Satellite receivers stand on slim masts above a drone's deck. Design the foot that holds one mast. Datum: the deck's upper face, z up.

- Deck: 1.5 mm aluminium with an 8.3 mm hole. A thin M8x1 nut, 4 mm high and 13 mm across flats, goes on from below.
- Mast: carbon tube, 7 mm outside and 5 mm inside. Its lower end is at z = 10.
- A 2.4 mm cable runs from the receiver down through mast and deck.
- Receiver, holder and mast: 0.08 kg together, taken at z = 215.
- Shocks of 3 g in any direction; the mast must stay upright, since its position counts in the survey.
- Rain, -20 to 45 °C.
- Quantity: 240 a year.

Everything here is round and on one axis, so the part is turned from 6061 bar. At 3 g the receiver pulls sideways with 2.4 N, which makes 0.5 N m at the deck. The smallest section is the 6.6 mm relief behind the thread, with a 4.5 mm bore. Even if it took all of that moment, the stress would be about 23 MPa.

A 17 mm flange spreads the clamping on the thin deck and keeps the mast square. Above it a cone runs into an 11 mm body, 38 mm high. The mast sits 28 mm deep, four times its diameter, in a 7.1 mm bore; the 0.05 mm gap all round is for adhesive.

The stud is 8 mm long and passes the deck and the nut. Its relief is 1.6 mm long, so the thread starts just below the deck and the flange can seat. The bore lets the cable through.

CAD program (CadQuery, mm):

```python
"""Mast base."""

import cadquery as cq

LEAD_IN = 0.4  # chamfer at the mouth of a fit
MAST_BASE_D, MAST_BASE_H, MAST_FLANGE, MAST_FLANGE_T, MAST_STUD, MAST_FLOOR, MAST_WAY = 11, 38, 17, 2, 8, 10, 4.5
MAST_CONE, MAST_CHAMFER, MAST_SOCKET = 6, 0.7, 7.1
MAST_RELIEF = (6.6, 1.6)  # behind the thread

half = [
    (0, -MAST_STUD),
    (4 - MAST_CHAMFER, -MAST_STUD),
    (4, -MAST_STUD + MAST_CHAMFER),
    (4, -MAST_RELIEF[1]),
    (MAST_RELIEF[0] / 2, -MAST_RELIEF[1]),
    (MAST_RELIEF[0] / 2, 0),
    (MAST_FLANGE / 2, 0),
    (MAST_FLANGE / 2, MAST_FLANGE_T),
    (MAST_BASE_D / 2, MAST_CONE),
    (MAST_BASE_D / 2, MAST_BASE_H - MAST_CHAMFER),
    (MAST_BASE_D / 2 - MAST_CHAMFER, MAST_BASE_H),
    (0, MAST_BASE_H),
]

base = (
    cq.Workplane("XZ")
    .polyline(half)
    .close()
    .revolve(360, (0, 0, 0), (0, 1, 0))
    .faces(">Z")
    .workplane(origin=(0, 0, MAST_BASE_H))
    .cboreHole(MAST_WAY, MAST_SOCKET, MAST_BASE_H - MAST_FLOOR)
    .faces(">Z")
    .edges(cq.selectors.RadiusNthSelector(0))
    .chamfer(LEAD_IN)
)

result = base
```
